In a small cutting tool, one jaw turns 21° on a fixed 5 mm pin. Between the jaw's face and the head plate there is a gap of 5.9 mm, and this part sits there on the pin together with a stack of disc springs.

The springs are 5.2 by 10 mm. They press with 45 N when the stack is 1.6 high, and the first one lies with its outer rim toward your part. The push has to reach the jaw, to keep two blades together.

A sprung finger turns on the same part: it goes along with the jaw, and swings by up to 9.5° against it. Its ear is 1.2 thick, begins 0.25 from the jaw's face and has an 8.1 mm hole. Expect plant juice, damp and food-grade grease. Forty a year.

The part has two jobs along one pin: a journal for the finger next to the jaw, and a seat for the springs behind it.

The springs need 1.6 of the 5.9 mm gap, so the part is 4.3 long. The first 2.3 is an 8 mm barrel, on which the finger's ear turns with 0.85 mm to spare behind it. The other 2 mm is a collar of 11 mm. The first spring rests on its 10 mm rim, which would miss an 8 mm barrel altogether. At 45 N the shear at the collar's root is 45 / (π × 8 × 2) = 0.9 MPa.

The bore is 5.1, free on the pin. Acetal slides on the jaw, the pin and the finger without depending on grease, and juice doesn't corrode it. It is turned, drilled and parted off from 12 mm rod, which for 40 a year needs no tooling.

CAD program (CadQuery, mm):

```python
"""Spring spacer. Its collar takes the disc springs."""

import cadquery as cq

BODY_T = 32
PIVOT_D = 5
JAW_T = 20
JAW_SPACER = 8
JAW_FLOAT = 0.1
DISC_SPRING = (5.2, 10, 0.25)
DISC_ROOM = 1.6

SPACER_LENGTH = (BODY_T - JAW_T) / 2 - JAW_FLOAT

bore, collar, top = PIVOT_D / 2 + 0.05, DISC_SPRING[1] / 2 + 0.5, SPACER_LENGTH - DISC_ROOM

result = (
    cq.Workplane("XY")
    .circle(JAW_SPACER / 2)
    .extrude(top - 2)
    .edges("<Z")
    .chamfer(0.2)
    .faces(">Z")
    .workplane()
    .circle(collar)
    .extrude(2)
    .faces(">Z")
    .workplane()
    .hole(2 * bore)
)
```
